A driverless warehouse vehicle rests on rocking arms. Each arm turns on a 20 mm pin held by two lugs, one on either side. Design the lug, with the pin's axis as datum.

- Neighbours: a steel floor plate 39 mm below the axis, and a steel bulkhead whose face is 65 mm behind it and reaches 53 mm above it.
- The arm's hub fills the space between the two lugs. Their bores must line up after the frame is built.
- A keeper plate on the outer face holds the pin with two M6 screws, 28 mm apart and 19 mm below the axis.
- Load: 2.1 kN upward on the worse lug, doubled for shocks.
- One shape for all four places, 600 a year.

With steel on two sides, the lug can be a plain plate welded along both. I laser-cut it from 10 mm S235. Its foot is 103 mm long and its back edge 85 mm, so the pin's load goes into floor and bulkhead together.

The pin presses with 4,200 / (20 × 10) = 21 N/mm², which is low for this steel. At least 18 mm of plate remains above and in front of the bore. The top slopes down from the bulkhead to the nose, since the plate needs its depth at the weld.

Welding pulls plates out of line, so the 20 mm bores are reamed in pairs on the finished frame. The two M6 threads sit 28 mm apart under the bore. Every lug has them, though only the outer one of a pair carries a keeper, so a single blank fits everywhere.

The model, in build123d:

```python
"""Pivot lug."""

from functools import cache
from build123d import *

BASE_Z = 25
BASE_T = 8
BASE_TOP = BASE_Z + BASE_T
BULKHEAD_X, BULKHEAD_TOP = -220, 125
LUG_T = 10
PIVOT_X = -155
PIVOT_Z = 72
PIN_D = 20
KEEPER_PITCH = 28
KEEPER_DROP = 19
Z = Vector(0, 0, 1)
CUT = Mode.SUBTRACT


def outline(*points, radius=0, plane=Plane.XY):
    with BuildSketch(plane) as sketch:
        with BuildLine():
            FilletPolyline(*points, radius=radius, close=True) if radius else Polyline(*points, close=True)
        make_face()
    return sketch.sketch


def rod(d, z0, z1, points=((0, 0),), mode=Mode.ADD):
    with Locations(*[(x, y, (z0 + z1) / 2) for x, y in points]):
        Cylinder(d / 2, abs(z1 - z0), mode=mode)


def holes(d, points=((0, 0),), z0=-400, z1=400):
    rod(d, z0, z1, points, CUT)


KEEPER_HOLES = [(s * KEEPER_PITCH / 2, -KEEPER_DROP) for s in (-1, 1)]


@cache
def make_pivot_lug():
    back, foot = BULKHEAD_X - PIVOT_X, BASE_TOP - PIVOT_Z
    with BuildPart() as lug:
        extrude(outline((back, foot), (38, foot), (26, 14), (12, 28), (back, BULKHEAD_TOP - PIVOT_Z - 7)), LUG_T, Z)
        holes(PIN_D)
        holes(6, KEEPER_HOLES)
    return lug.part


result = make_pivot_lug()
```
